A diaphragm valve for reactive vapour, in a line under vacuum, is opened by air at 0.5 MPa and has a body at up to 200 °C. This part presses down the ring that clamps the diaphragm, guides the stem and forms the air cylinder. Heights are from the ring's top. The ring is 22.8 mm across, with a 10.1 mm bore. The body has an M24 x 1 thread up to its face at 8.7 mm; from there to 14.7 mm the part passes a 25 mm hole, and from 20.7 to 21.7 mm one of 26 mm. The 5.95 mm stem carries an O-ring at 26.7 mm and a 32 mm piston, 8 mm high, from 40.7 mm. A cap with an M34 x 1 thread closes the top at 64.7 mm. Air comes through an M5 fitting at the side. A broken diaphragm must show. 120 a year.

Heat is the conflict: the body is at 200 °C, while the piston's rubber seal should stay cooler. A neck of 15 mm outside and 6 to 7 mm inside, 20 mm long, joins the two ends. In 304 it passes only about 16 x 138e-6 / 0.02 = 0.11 W/K; aluminium would pass ten times more.

The lower end has the M24 x 1 thread and a narrow nose, 19 to 22.5 mm across, that presses on the ring's rim over the diaphragm's edge. The upper end is a 38 mm barrel with a 32 mm bore. The stem runs in a 6 mm guide, 18.5 mm long, that also seals against its O-ring.

Bore and guide are turned in one chucking, so piston and stem share an axis. Two flats, 36 mm apart, take a spanner, and one holds the M5 port. A 2.5 mm way leads the air up under the piston. A 2 mm hole in the neck lets air into the pumped line if the diaphragm breaks: the line's pressure rises, and helium blown at the hole shows which valve it is.

The part in CadQuery (millimetres):

```python
"""Valve bonnet. Presses the clamp ring; its neck keeps the heat from the air cylinder, and a weep hole shows a broken diaphragm.
Here z starts at the axis of the valve body's ports; the ring's top, from which the brief counts, is at z = 11.3."""

import math
import cadquery as cq

SIDES = (-1, 1)
PITCH = {3: 0.5, 4: 0.7, 5: 0.8, 6: 1, 8: 1.25}
DRILL_POINT = 118
FINE_PITCH = 1
VALVE_FACE = 20
WELL_D = 19
LEDGE_Z = 7
DIAPHRAGM_D, DIAPHRAGM_T = 22.5, 0.3
RING_Z = LEDGE_Z + DIAPHRAGM_T
RING_T = 4
STEM_D = 6
BONNET_THREAD = 24
BONNET_NECK = 15
BONNET_HOLLOW_Z = 12.5
THROAT_D = 7
THROAT_Z = 31
WEEP_D = 2
WEEP_Z = 29
BARREL_D, BARREL_FLATS, BARREL_Z, BARREL_FLOOR, BARREL_TOP, BARREL_THREAD, AIR_PORT_Z, AIR_WAY_D, AIR_WAY_Y = 38, 36, 40, 51, 76, 5, 45.5, 2.5, 11.5
PISTON_D = 32
CAP_THREAD = 34
CAP_H = 8
CAP_RELIEF = 2


def blind(plane, d, start, depth):
    """A drilled hole that ends in the drill's point, running down the plane's own y."""
    tip = depth + d / 2 / math.tan(math.radians(DRILL_POINT / 2))
    return (
        cq.Workplane(plane, origin=start)
        .polyline([(0, 0), (d / 2, 0), (d / 2, -depth), (0, -tip)])
        .close()
        .revolve(360, (0, 0, 0), (0, 1, 0))
    )


def tap(plane, d, start, depth):
    """A blind metric thread, with its core hole two pitches deeper."""
    thread = cq.Workplane("XZ", origin=start).circle(d / 2).extrude(depth)
    return thread.union(blind(plane, round(d - PITCH[d], 1), start, depth + 2 * PITCH[d]))


def flats(across, zs):
    """Two spanner flats, facing -y and +y."""
    return (
        cq.Workplane("XY", origin=(0, 0, zs[0]))
        .pushPoints([(0, side * across * 3 / 4) for side in SIDES])
        .rect(2 * across, across / 2)
        .extrude(zs[1] - zs[0])
    )


def turned(profile):
    """A profile of (diameter, z), revolved about z."""
    return (
        cq.Workplane("XZ")
        .polyline([(d / 2, z) for d, z in profile])
        .close()
        .revolve(360, (0, 0, 0), (0, 1, 0))
    )


nose, relief, core = RING_Z + RING_T, BARREL_TOP - CAP_H, CAP_THREAD - FINE_PITCH

body = turned([
    (THROAT_D, BONNET_HOLLOW_Z + 0.3), (THROAT_D + 2 * 0.3, BONNET_HOLLOW_Z),
    (WELL_D, BONNET_HOLLOW_Z), (WELL_D, nose + 0.2), (WELL_D + 2 * 0.2, nose),
    (DIAPHRAGM_D, nose), (DIAPHRAGM_D, nose + 0.8), (BONNET_THREAD, nose + 1.6),
    (BONNET_THREAD, VALVE_FACE), (BONNET_NECK, VALVE_FACE), (BONNET_NECK, BARREL_Z),
    (BARREL_D - 2 * 0.5, BARREL_Z), (BARREL_D, BARREL_Z + 0.5),
    (BARREL_D, BARREL_TOP - 0.3), (BARREL_D - 2 * 0.3, BARREL_TOP),
    (CAP_THREAD + 2 * 0.2, BARREL_TOP), (CAP_THREAD, BARREL_TOP - 0.2),
    (CAP_THREAD, relief), (CAP_THREAD + 0.2, relief), (CAP_THREAD + 0.2, relief - CAP_RELIEF), (core, relief - CAP_RELIEF),
    (PISTON_D, relief - 2 * CAP_RELIEF), (PISTON_D, BARREL_FLOOR),
    (STEM_D, BARREL_FLOOR), (STEM_D, THROAT_Z + 1.5), (THROAT_D, THROAT_Z),
])

result = (
    body
    .cut(flats(BARREL_FLATS, (BARREL_Z, BARREL_FLOOR)))
    .cut(tap("XY", 5, (0, BARREL_FLATS / 2, AIR_PORT_Z), BARREL_THREAD))
    .cut(blind("XZ", AIR_WAY_D, (0, AIR_WAY_Y, BARREL_FLOOR), BARREL_FLOOR - AIR_PORT_Z))
    .cut(cq.Workplane("XZ", origin=(0, 0, WEEP_Z)).circle(WEEP_D / 2).extrude(BONNET_NECK))
)
```
